Our drill press gets its 12 speeds from two Z-section V-belts that share a free-running middle pulley. One belt comes from the motor, the other goes to the spindle, always on different levels.

With z in mm from the lower edge of the lowest level, the pitch diameters are 46, 63, 79 and 93, centred at z 6.5, 19.5, 32.5 and 45.5. The pulley turns on a fixed stud with two 6201 bearings, at z 15 to 25 and z 38 to 48, with a spacer between their outer rings. From below, the arm's boss, 22 in diameter, reaches up into the pulley to z 8. The stud's hexagon, 21 across its corners, follows up to z 13.

The pulley passes on up to 4 N m and runs at up to 2,860 rpm. The belts pull with about 225 and 153 N. Quantity: 10,000 a year.

The smallest step decides the inside. Its groove root is 46 - 14 = 32 mm across, a 6201's outside, so no bearing can sit at that level. The bearings start above it, at z 15. Below them a 27 mm hole clears boss and hexagon and leaves 2.5 mm under the groove.

The edge of that hole forms the shoulder for the lower bearing and touches its outer ring only. The outer rings turn under the load, so their seat is 0.02 mm under 32 mm for a press fit. A circlip groove at z 48 closes the stack.

I die-cast the pulley in aluminium. The three larger steps are cored from above, 34 mm deep, which leaves about 2.5 mm under their grooves and a hub round the bearings. Grooves and seat are turned in one chucking, so the belts run true. The groove angle is 34° up to 80 mm and 38° on the 93 mm step.

The part in build123d (millimetres):

```python
"""Middle pulley. Its two bearings lie between a shoulder and a circlip."""

from math import isclose, radians, tan
from build123d import *

X, Y, Z = Vector(1, 0, 0), Vector(0, 1, 0), Vector(0, 0, 1)
CUT, ON_BASE = Mode.SUBTRACT, (Align.CENTER, Align.CENTER, Align.MIN)
PRESS = 0.02
DIE_WALL = 3
DIE_DRAFT = 3
LEAD_IN = 0.5
B6201 = (12, 32, 10)
PULLEY_CLIP = (27, 33.7, 1.2)
CLIP_PLAY = 0.1
BELT_W = 8.5
BELT_ABOVE = 2
GROOVE_BELOW = 7
GROOVE_ANGLES, SMALL_PULLEY = (34, 38), 80  # ISO 4183: up to that pitch diameter, and over it
STEP_H = 13
MOTOR_STEPS = (94, 79, 63, 47)
IDLER_STEPS = (46, 63, 79, 93)
PULLEY_H = STEP_H * len(MOTOR_STEPS)
PULLEY_WALL, IDLER_CORE_DEPTH, IDLER_CORE_R = 2.5, 34, 1  # under the grooves; the middle pulley's hollow
IDLER_BEARING_H = (15, 38)
IDLER_HOLE = 27
IDLER_CLIP_H = IDLER_BEARING_H[1] + B6201[2]


def at(origin, way=Z, x_dir=None):
    """A place whose z axis points along way."""
    return Plane(origin, x_dir or (Y if abs(way.X) > 0.999 else X - way * way.X), way).location


def turned(profile, mode=Mode.ADD, r=0):
    """Revolves (radius, z) points about z; the corners off the axis may be rounded."""
    with BuildSketch(Plane.XZ) as half:
        Polygon(*profile, align=None)
        if r:
            fillet(half.vertices().filter_by(lambda corner: corner.X > 0), r)
    revolve(half.sketch, Axis.Z, mode=mode)


def boss(start, way, d, length, taper=0, mode=Mode.ADD):
    with BuildSketch(Plane(at(start, way))) as disc:
        Circle(d / 2)
    extrude(disc.sketch, length, taper=taper, mode=mode)


def drill(start, way, d, depth):
    boss(start, way, d, depth, mode=CUT)


def bore(mouth, way, d, depth):
    """A fitting hole with a lead-in."""
    drill(mouth, way, d, depth)
    with Locations(at(mouth, way)):
        Cone(d / 2 + LEAD_IN, d / 2 - LEAD_IN, 2 * LEAD_IN, align=ON_BASE, mode=CUT)


def groove_half(d, out):
    """Half the width of a belt groove, so far outside its pitch diameter."""
    return BELT_W / 2 + out * tan(radians(GROOVE_ANGLES[d > SMALL_PULLEY] / 2))


def pulley_cone(steps, stock=0):
    """The stepped and grooved outside; stock lies on all of it, gives its shoulders draft and rounds its grooves."""
    profile, roots = [(0, -stock)], [d / 2 - GROOVE_BELOW + stock for d in steps]
    for k, (d, root) in enumerate(zip(steps, roots)):
        rim, mid = d / 2 + BELT_ABOVE + stock, (k + 0.5) * STEP_H
        mouth, floor = groove_half(d, BELT_ABOVE + stock) - stock, groove_half(d, stock - GROOVE_BELOW) - stock
        low, high = (STEP_H / 2 + (-2 if other > d else 1) * stock for other in (0, *steps, 0)[k:k + 3:2])
        profile += [(rim, mid - low), (rim, mid - mouth), (root, mid - floor), (root, mid + floor), (rim, mid + mouth), (rim, mid + high)]
    with BuildSketch(Plane.XZ) as half:
        Polygon(*profile, (0, PULLEY_H + stock), align=None)
        if stock:
            fillet([corner for corner in half.vertices() for root in roots if isclose(corner.X, root)], 1)
    revolve(half.sketch, Axis.Z)


def pulley_hollow(steps, hub_r, depth):
    """The section of the cored room under the grooves and round the hub, from the open end."""
    slope, past = tan(radians(DIE_DRAFT)), -DIE_WALL
    levels = [past, *[k * STEP_H - DIE_WALL / 2 for k in range(1, len(steps))], depth]
    stairs = [(d / 2 - GROOVE_BELOW - PULLEY_WALL + ((k + 0.5) * STEP_H - z) * slope, z) for k, d in enumerate(steps) for z in levels[k:k + 2]]
    return [*stairs, (hub_r + depth * slope / 2, depth), (hub_r + past * slope / 2, past)]


def middle_pulley_casting(stock=0):
    hollow = pulley_hollow(IDLER_STEPS[:0:-1], B6201[1] / 2 + PULLEY_WALL, IDLER_CORE_DEPTH)
    with BuildPart() as pulley:
        pulley_cone(IDLER_STEPS, stock)
        turned([(r, PULLEY_H - z) for r, z in hollow], CUT, IDLER_CORE_R)
    return pulley.part


with BuildPart() as pulley:
    add(middle_pulley_casting())
    drill((0, 0, 0), Z, IDLER_HOLE, PULLEY_H)  # the shoulder touches the outer ring only
    bore(Z * PULLEY_H, -Z, B6201[1] - PRESS, PULLEY_H - IDLER_BEARING_H[0])
    drill(Z * IDLER_CLIP_H, Z, PULLEY_CLIP[1], PULLEY_CLIP[2] + CLIP_PLAY)

result = pulley.part
```
